The cleaning head of a robot rests on the floor on two small rollers, which decide how hard its brushes are pressed.

- Axle: a 6 mm steel shoulder, 10 mm long between its head and a washer.
- The axle's centre is 15 mm above the lowest point of the new brushes, and the brushes are to be squeezed by 3 mm.
- A 64 mm brush slides out past the roller for washing. Its axis lies 41 mm to the side and 17 mm higher.
- The head weighs about 75 N, on two rollers. Speed is up to 1.2 m/s.
- Wet tile, grit, no grease; it must not mark the floor.
- 2,400 a year.

15 mm of axle height less 3 mm of squeeze gives a radius of 12, so the roller is 24 mm in diameter. The brush passes at √(41² + 17²) − 32 = 12.4 mm from the axle, which leaves 0.4 mm.

A ball bearing in this size would need seals against grit and water. Solid acetal runs directly on the steel shoulder, doesn't rust and is kind to tile. The bore is 6.1 mm, and a width of 9.6 mm leaves 0.4 mm of end play.

If the rollers carry the whole head, each sees 37.5 N, or 0.65 MPa in the bore. It rubs there at 1.2 × 6/24 = 0.3 m/s. That is much for dry acetal over long runs, so wear is to be tested, and the roller comes off with its one screw. It is turned from rod in two chuckings, with 1 mm chamfers.

The model, in build123d:

```python
"""Floor roller."""

from build123d import *

FLOOR_ROLLER_D = 24


def outline(corners):
    """A face from (u, v) or (u, v, corner radius)."""
    face = Face(Wire.make_polygon([c[:2] for c in corners]))
    for u, v, radius in (c for c in corners if len(c) == 3):
        face = face.fillet_2d(radius, [face.vertices().sort_by_distance((u, v, 0))[0]])
    return face if face.normal_at().Z > 0 else -face


def section(*points):
    """The half section of a round piece, as (radius, z)."""
    return Plane.XZ * outline(points)


FLOOR_ROLLER = [(3.05, 0.2), (FLOOR_ROLLER_D / 2 - 1, 0.2), (FLOOR_ROLLER_D / 2, 1.2), (FLOOR_ROLLER_D / 2, 8.8), (FLOOR_ROLLER_D / 2 - 1, 9.8), (3.05, 9.8)]

with BuildPart() as roller:
    revolve(section(*FLOOR_ROLLER), Axis.Z)

result = roller.part
```
